- Left wall of a five-compartment pipette bin; 300 a year.
- Datum: lower front corner. Sizes in mm, back from it and up.
- Cross panels, 6.35 thick, are cemented 3.175 into the inner face: base, level, 0 up, 0 to 250.8 back; back, upright, 250.8 to 257.2 back; top, underside 680.3 up at the front, falling 30° rearward over the back.
- Four shelves, let in 0.2 less at each wall, slide in from behind and end at the back panel. Lower front edges: 2 back; 103.6, 227.4, 357.4 and 509.4 up; falling 7, 13, 19 and 25°. Front corners chamfered 0.5.
- Hangs on four wall screws, 52.4 and 204.8 back, 50.8 and 533.4 up: shank 4.2, head 8, 7 free beneath. Lift-off within 10.
- Full bin 118 N, centred as little as 91 back, perhaps on two screws.
- Wiped with alcohol and bleach; hands pass the front. Weight matters.

This wall has to locate seven panels and hang the full bin. Foamed PVC board is light, withstands the cleaning fluids and takes solvent cement. If only two screws carry, the front one takes up to 88 N; at 6.35 mm thick it bears at 88 / (4.2 x 6.35) = 3.3 MPa.

A CNC router cuts all housings from the inner face at one depth, 3.175 mm, half the sheet. Base, back and top get open rebates. The shelf grooves are 6.55 mm wide, leaving 0.1 mm for cement on each flank. They open into the rear rebate, so shelves slide in, and stop behind the front edge, which stays whole there. Their 1 mm corner radii clear the shelves' chamfers.

The keyholes go right through: a 9.5 mm entry passes the head, and a 5 mm slot holds it by 1.5 mm each side. The entry is 6.35 mm below the seat, within the lift allowed.

The outer edges are rounded to 1.5 mm, the front peak to 2.5 mm, and the inner front edge is chamfered 0.5 mm for hands and wrappers.

The model, in OpenSCAD:

```openscad
// Left side. Lies on its outer face, with the rebates and grooves upward.

$fn = 96;

INCH = 25.4;
DEPTH = 10.125 * INCH;
HEIGHT = 27 * INCH;
SHEET = INCH / 4;
TOP_SLOPE = 30;
SHELF_SLOPES = [7, 13, 19, 25];  // from the lowest shelf up, falling toward the back
OPENINGS = [4.625 * INCH, 4.875 * INCH, 5.75 * INCH, 6.5 * INCH];
SHELF_SETBACK = 2;  // behind the sides' front edges, where the grooves stop
HOUSING = SHEET / 2;  // depth of the rebates and grooves in the sides
GLUE_GAP = 0.1;  // for the solvent cement
MEASURED_SHEET = SHEET;  // lots vary by 0.4; of the panels' sizes, only the grooves' width follows it
GROOVE_WIDTH = MEASURED_SHEET + 2 * GLUE_GAP;
GROOVE_RADIUS = 1;  // corners of the stopped end, which a shelf's chamfered front edge fills
PEAK_RADIUS = 2.5;
EDGE_RADIUS = 1.5;  // round the outer face of each side
LEAD_IN = 0.5;  // chamfer on the front edges, where hands and wrappers pass
KEY_ENTRY = 9.5;
KEY_SLOT = 5;
KEY_DROP = INCH / 4;
KEY_PITCH = [6 * INCH, 19 * INCH];
KEY_HEIGHT = 2 * INCH;  // of the lower screws above the underside
EPS = 0.01;  // overlap of the cutters

function fall(run, slope = TOP_SLOPE) = run * tan(slope);
function along(run, slope) = run / cos(slope);
function edge_height(slope) = SHEET * cos(slope);
function sum_from(v, i) = i < len(v) ? v[i] + sum_from(v, i + 1) : 0;

BACK_Y = DEPTH - SHEET;
TOP_Z = HEIGHT - edge_height(TOP_SLOPE);  // lower front edge of the top
PEAK_Z = TOP_Z + along(SHEET, TOP_SLOPE);
EDGE_HEIGHTS = [for (slope = SHELF_SLOPES) edge_height(slope)];
SHELF_Z = [for (i = [0 : len(OPENINGS) - 1])
    TOP_Z - sum_from(OPENINGS, i) - sum_from(EDGE_HEIGHTS, i)];  // lower front edge of each shelf
SIDE_OUTLINE = [[0, 0], [DEPTH, 0], [DEPTH, PEAK_Z - fall(DEPTH)], [0, PEAK_Z]];
SIDE_FIELD = [  // inside the rebates, and past the front edge
    [-2 * EPS, SHEET],
    [BACK_Y, SHEET],
    [BACK_Y, TOP_Z - fall(BACK_Y)],
    [-2 * EPS, TOP_Z + fall(2 * EPS)]
];
KEY_SEATS = [for (j = [0, 1], i = [-1, 1])
    [(DEPTH + i * KEY_PITCH[0]) / 2, KEY_HEIGHT + j * KEY_PITCH[1]]];

module side_profile() {
    hull() {
        polygon([for (i = [0 : 2]) SIDE_OUTLINE[i]]);
        translate([PEAK_RADIUS, PEAK_Z - PEAK_RADIUS / tan((90 - TOP_SLOPE) / 2)])
            circle(PEAK_RADIUS);
    }
}

// Sheet with its lower edges rounded
module blank() {
    hull()
        for (a = [0 : 360 / $fn : 90])
            translate([0, 0, EDGE_RADIUS * (1 - sin(a))])
                linear_extrude(SHEET - EDGE_RADIUS * (1 - sin(a)))
                    offset(delta = -EDGE_RADIUS * (1 - cos(a)))
                        side_profile();
}

// Stopped in front, open to the rear rebate
module groove(z, slope) {
    length = along(BACK_Y - SHELF_SETBACK, slope) + SHEET / 2;
    translate([SHELF_SETBACK, z])
        rotate(-slope)
            translate([-GLUE_GAP, (SHEET - GROOVE_WIDTH) / 2])
                offset(r = GROOVE_RADIUS)
                    offset(delta = -GROOVE_RADIUS)
                        square([length, GROOVE_WIDTH]);
}

module housings() {
    translate([0, 0, SHEET - HOUSING])
        linear_extrude(HOUSING + EPS) {
            difference() {  // rebates for base, back and top
                offset(delta = EPS) polygon(SIDE_OUTLINE);
                polygon(SIDE_FIELD);
            }
            for (i = [0 : len(SHELF_Z) - 1])
                groove(SHELF_Z[i], SHELF_SLOPES[i]);
        }
}

module front_chamfer() {
    translate([0, HEIGHT, 0])
        rotate([90, 0, 0])
            linear_extrude(HEIGHT)
                polygon([
                    [-EPS, SHEET - LEAD_IN - EPS],
                    [LEAD_IN + EPS, SHEET + EPS],
                    [-EPS, SHEET + EPS]
                ]);
}

module keyhole() {
    translate([0, 0, -EPS])
        linear_extrude(SHEET + 2 * EPS) {
            translate([0, -KEY_DROP]) circle(KEY_ENTRY / 2);
            hull()
                for (y = [0, -KEY_DROP])
                    translate([0, y]) circle(KEY_SLOT / 2);
        }
}

difference() {
    blank();
    housings();
    front_chamfer();
    for (seat = KEY_SEATS)
        translate(seat) keyhole();
}
```
